- 300 a year, for a benchtop robot. The part spans two columns 440 apart and carries a crossing carriage with its belt drive.
- Datum: mid-length, on the rail seats. x runs along, y down, z forward.
- Columns: M6 screws at y ±59.5, z -7 and -38.5; 4 mm dowels at y ±43, z -3.5, standing out 6.
- Rails: two, 15 wide and 420 long, at y ±46, M3 every 40. They must lie parallel.
- Motor: 56.4 square, 38.1 pilot, M4 on a 47.14 square, at x 188; flange at z -20; shifts ±2.5 along x.
- Idler pin: 8 mm spigot at x -195, y -3.85; shoulder at z -14.
- Home sensor: M3 at x -191 and -175, y 25. Its 5.5 mm lead bush: x -166, y 25.
- Rear cover: 132.4 clear inside; M3 at x 0 and ±210, z -22, above and below.
- Load: 157 N down, 24 N m of twist, 209 N belt pull.

Twist matters more here than bending: the carriage's load hangs far forward. The section therefore has two closed hollow flanks, 34 x 45 mm each, joined by a 6 mm web. Bending adds little: 157 N at mid-span gives 17 N m on a section 132 mm high.

At 132 m a year an extrusion die is reasonable, and 6063-T6 extrudes well. The web lies between z -14 and -20, as pin and motor ask, in a channel 64 wide that lets the motor slide. Its slots give the ±2.5 mm that tensions the belt.

Corners of the hollows are filled in, so the M6 end threads, 16 deep, have metal round them. The walls between the hollows and the rails are 7 mm thick for the rail screws. Milled shoulders, 2 high, set both rails parallel.

The profile is sawn long and both ends are milled square to 440. A crooked saw cut would throw the columns out.

CAD program (FreeCAD, mm):

```python
"""Beam."""

import FreeCAD as App
import Part
from FreeCAD import Vector

PITCH = {3: 0.5, 4: 0.7, 5: 0.8, 6: 1.0, 8: 1.25, 12: 1.5}
DOWEL_SLIP = {4: 4.03, 6: 6.03}
DOWEL_OUT = 6
UP = Vector(0, 0, 1)
DOWN = Vector(0, 0, -1)
RIGHT = Vector(1, 0, 0)


def grid(xs, ys, zs):
    return [(x, y, z) for x in xs for y in ys for z in zs]


def both(size, middle=0):
    return middle - size, middle + size


def row(count, pitch, middle=0):
    return [middle + (k - (count - 1) / 2) * pitch for k in range(count)]


BED_HALF, BED_DEEP, CHANNEL_HALF, WEB_TOP, WEB_BACK = 66, 45, 32, -14, -20
BED_WALL, BED_SEAT, BED_CORNER = 4.5, 7, 11.5
BED_PORTS = [(y, z) for y in both(59.5) for z in (-7, -38.5)]
BEAM_L = 440
BEAM_DOWELS = [(y, -BED_SEAT / 2) for y in both(43)]
RAIL15 = dict(w=15, h=10, length=420, holes=row(11, 40), apart=46, top=16, under=4, shoulder=2, block=(42, 32), screws=(10, 12.5), thread=4, blocks=28)  # MGN15
SHOULDER_L = 426
MOTOR_PILOT = 38.1
MOTOR_BOLT = 23.57
TENSION = 2.5
MOTOR_SLOT = 5.3
PULLEY_D = 18.3
IDLER_D = 26
BEARING = (8, 22, 7)
IDLER_Y = (PULLEY_D - IDLER_D) / 2
LONG_DRIVE = dict(motor=188, idler=-195, sensor=-183, flag=-23, lead=(-166, 25))     # flag: on the carriage; it breaks the home sensor's light 2 before the end stop
SENSOR_Y = 25
SENSOR_HOLES = both(8)
LEAD_HOLE = 5.5
BEAM_Y = 368
BACK_COVER_SCREWS = grid(row(3, 210), [390], [0])


def slab(xs, ys, zs):
    size = [abs(a - b) for a, b in (xs, ys, zs)]
    return Part.makeBox(*size, Vector(min(xs), min(ys), min(zs)))


def drill(way, points, d, depth):
    """Holes into the face that looks along the way."""
    return [Part.makeCylinder(d / 2, depth, Vector(*p), way * -1) for p in points]


def tap(way, points, m, depth):
    """Blind threads, drilled two pitches deeper."""
    return drill(way, points, m, depth) + drill(way, points, m - PITCH[m], depth + 2 * PITCH[m])


def outline(corners, x):
    """A closed face through (y, z), at x."""
    points = [Vector(x, y, z) for y, z in corners]
    return Part.Face(Part.makePolygon(points + points[:1]))


def window(x, y, z, length, width):
    """A slot along x, with round ends."""
    r = width / 2
    x0, x1 = both(length / 2 - r, x)
    a, b = Vector(x0, y - r, z), Vector(x1, y - r, z)
    c, d = Vector(x1, y + r, z), Vector(x0, y + r, z)
    edges = [
        Part.LineSegment(a, b).toShape(),
        Part.Arc(b, Vector(x1 + r, y, z), c).toShape(),
        Part.LineSegment(c, d).toShape(),
        Part.Arc(d, Vector(x0 - r, y, z), a).toShape(),
    ]
    return Part.Face(Part.Wire(edges))


def rail_holes(rail, z=0):
    return grid(rail["holes"], both(rail["apart"]), [z])


def motor_holes(drive, z):
    return grid(both(MOTOR_BOLT, drive["motor"]), both(MOTOR_BOLT), [z])


def sensor_holes(drive, z):
    return grid([drive["sensor"] + x for x in SENSOR_HOLES], [SENSOR_Y], [z])


def drive_seats(drive):
    """In the web: slots in which the motor shifts to tension the belt, the idler pin's seat, the holes for the sensor and its lead."""
    t = WEB_TOP - WEB_BACK
    seats = []
    for x, y, width in [(drive["motor"], 0, MOTOR_PILOT + 0.2), *((x, y, MOTOR_SLOT) for x, y, _ in motor_holes(drive, 0))]:
        seats.append(window(x, y, WEB_TOP, width + 2 * TENSION, width).extrude(DOWN * t))
    seats += drill(UP, [(drive["idler"], IDLER_Y, WEB_TOP)], BEARING[0], t)
    seats += drill(UP, sensor_holes(drive, WEB_TOP), 3, t)
    seats += drill(UP, [(*drive["lead"], WEB_TOP)], LEAD_HOLE, t)
    return seats


def shoulders(rail, xs):
    """Each rail is pushed against one before it is screwed down."""
    return [slab(xs, (s * CHANNEL_HALF, s * (rail["apart"] - rail["w"] / 2)), (0, rail["shoulder"])) for s in (-1, 1)]


def bed_section():
    """The finished section, as (y, z): its outline up to the rail seats, and its two hollows. The extrusion is thicker there, for the shoulders; the robot's table bed is cut from it too."""
    half = [(CHANNEL_HALF, WEB_TOP), (CHANNEL_HALF, 0), (BED_HALF, 0), (BED_HALF, -BED_DEEP), (CHANNEL_HALF, -BED_DEEP), (CHANNEL_HALF, WEB_BACK)]
    y0, y1, z0, z1 = CHANNEL_HALF + BED_WALL, BED_HALF - BED_WALL, BED_WALL - BED_DEEP, -BED_SEAT
    hollow = [(y0, z1), (y1 - BED_CORNER, z1), (y1, z1 - BED_CORNER), (y1, z0 + BED_CORNER), (y1 - BED_CORNER, z0), (y0, z0)]
    flipped = lambda points: [(-y, z) for y, z in points[::-1]]
    return half + flipped(half), [hollow, flipped(hollow)]


def bed(length):
    outer, hollows = bed_section()
    end = -length / 2
    body = outline(outer, end).extrude(RIGHT * length)
    body = body.cut([outline(hollow, end).extrude(RIGHT * length) for hollow in hollows])
    body = body.fuse(shoulders(RAIL15, both(SHOULDER_L / 2))).removeSplitter()
    return body.cut(drill(UP, rail_holes(RAIL15), 3, BED_SEAT) + drive_seats(LONG_DRIVE))


BEAM_END_THREAD = 16
BEAM_SIDE_HOLES = [(x, s * BED_HALF, BEAM_Y - y) for s in (-1, 1) for x, y, _ in BACK_COVER_SCREWS]

beam = bed(BEAM_L)
holes = []
for s in (-1, 1):
    holes += tap(Vector(s, 0, 0), [(s * BEAM_L / 2, y, z) for y, z in BED_PORTS], 6, BEAM_END_THREAD)
    holes += drill(Vector(s, 0, 0), [(s * BEAM_L / 2, y, z) for y, z in BEAM_DOWELS], DOWEL_SLIP[4], DOWEL_OUT + 3)
    holes += drill(Vector(0, s, 0), [p for p in BEAM_SIDE_HOLES if p[1] * s > 0], 3, BED_WALL)

result = beam.cut(holes).removeSplitter()
Part.show(result)
```
